Inside an LED watch, 30 lights sit close together on a round board, behind 28 windows. This part keeps the light of each window from its neighbours. Angles run clockwise from 12 o'clock.

- Windows lie in front of it: an inner ring at radii 15.5 to 16.5, an outer one at 17.1 to 18.1. There are thirteen sectors of 27.7°. The two at the top hold one long inner arc and five short outer marks. Gaps are 3.7°.
- Depth between board and windows: 1.6 mm at most, of which a diffuser film against the windows takes 0.2 mm.
- It also locates the 0.8 mm board on the frame behind. The board has 1.25 mm holes at radius 13.8, at 0° and 240°. The frame has hexagon holes there, 1.15 across flats and 1.1 deep, with free room behind.
- Screw heads, 2.5 mm, stand at radius 12.3, at 90°, 210° and 330°.
- The case bore is 18.97 in radius. A round rib, radius 0.55, stands at radius 19.05 and −83°. Stems with 2 mm clips reach in to 18.2 at 60° and 115°, and the part must slide past them. At the same angles two flat ribs, 2.3 mm wide, run along the bore and reach in to 18.77.
- 20,000 a year.

White polypropylene reflects the light and is tough enough to be pressed into a tight hole. One injection moulding makes all 28 pockets, 1.4 mm deep.

The outer pockets match their windows. The inner ones run from radius 15.1 to 16.4, which keeps a 0.7 mm wall between the rings; 0.1 mm of each inner window lies over that wall. Walls between arcs are about 1 mm.

Two pegs, 1.2 mm thick and 2.5 long, pass through the board. The hexagons crush them along six lines, so the hole size is less critical. The last 0.6 mm stands free behind the frame, and the gate goes on one of those ends.

Notches 2.7 mm wide, cut in to radius 17.6, pass the stems and clear the flat ribs by 0.2 mm on each side. They open the outer wall of two pockets toward the case, but not toward another pocket. A round notch takes the rib. The 14 mm bore radius clears the screw heads.

CAD program (CadQuery, mm):

```python
"""Baffle. One pocket for each window keeps its light from the next. Its pegs are pressed into the frame, and locate the board on it."""

from math import cos, radians, sin
import cadquery as cq

KEY_CIRCLE = 19.05
KEY_R = 0.55
KEY_PLAY = 0.15
MODULE_R = 18.85
NOTCH_W = 2.7
BAFFLE_NOTCH_R = 17.6
BAFFLE_H = 1.4
BAFFLE_BORE = 14
PEG_CIRCLE = 13.8
PEG_D = 1.2
PEG_L = 2.5
PEGS = (0, 240)
SECTOR, ARC_GAP, MARKS = 360 / 13, 3.7, 5
INNER_POCKET, OUTER_POCKET = (15.1, 16.4), (17.1, 18.1)
ARCS = [(k + 0.5) * SECTOR for k in range(1, 12)]
MARK_ANGLES = [(k - MARKS // 2) * 2 * SECTOR / MARKS for k in range(MARKS)]
INNER_ARCS = [(0, 2 * SECTOR)] + [(a, SECTOR) for a in ARCS]
OUTER_ARCS = [(a, 2 * SECTOR / MARKS) for a in MARK_ANGLES] + [(a, SECTOR) for a in ARCS]
KEY_ANGLE = -3 * SECTOR
BUTTON_ANGLE = 60
PUSHER_ANGLE = BUTTON_ANGLE + 2 * SECTOR


def dial(r, angle):
    """The point at radius r, angle degrees clockwise from 12 o'clock."""
    return r * sin(radians(angle)), r * cos(radians(angle))


def arc_window(r0, r1, angle, span, corner=0.15):
    """One segment of a light ring."""
    a0, a1 = angle - (span - ARC_GAP) / 2, angle + (span - ARC_GAP) / 2
    return (
        cq.Workplane("XY")
        .moveTo(*dial(r1, a1))
        .threePointArc(dial(r1, angle), dial(r1, a0))
        .lineTo(*dial(r0, a0))
        .threePointArc(dial(r0, angle), dial(r0, a1))
        .close()
        .extrude(BAFFLE_H)
        .edges("|Z")
        .fillet(corner)
    )


def keyed_circle(notch_r):
    """The baffle's outline, with notches for the case's round rib and for its flat ribs and stems."""
    outline = cq.Workplane("XY").circle(MODULE_R).extrude(BAFFLE_H)
    key = cq.Workplane("XY").moveTo(*dial(KEY_CIRCLE, KEY_ANGLE)).circle(KEY_R + KEY_PLAY).extrude(BAFFLE_H)
    outline = outline.cut(key)
    notch = (
        cq.Workplane("XY")
        .box(NOTCH_W, 4, BAFFLE_H, centered=(True, True, False))
        .edges("|Z")
        .fillet(0.5)
        .translate((0, notch_r + 2, 0))
    )
    for angle in (BUTTON_ANGLE, PUSHER_ANGLE):
        outline = outline.cut(notch.rotate((0, 0, 0), (0, 0, 1), -angle))
    return outline


pockets = [arc_window(*radii, *arc, 0.3) for radii, arcs in ((INNER_POCKET, INNER_ARCS), (OUTER_POCKET, OUTER_ARCS)) for arc in arcs]
pegs = [dial(PEG_CIRCLE, a) for a in PEGS]

baffle = (
    keyed_circle(BAFFLE_NOTCH_R)
    .cut(cq.Workplane("XY").circle(BAFFLE_BORE).extrude(BAFFLE_H))
    .union(cq.Workplane("XY").pushPoints(pegs).circle(PEG_D / 2 + 0.3).extrude(BAFFLE_H))
)
for pocket in pockets:
    baffle = baffle.cut(pocket)
baffle = baffle.union(cq.Workplane("XY").pushPoints(pegs).circle(PEG_D / 2).extrude(-PEG_L))

result = baffle
```
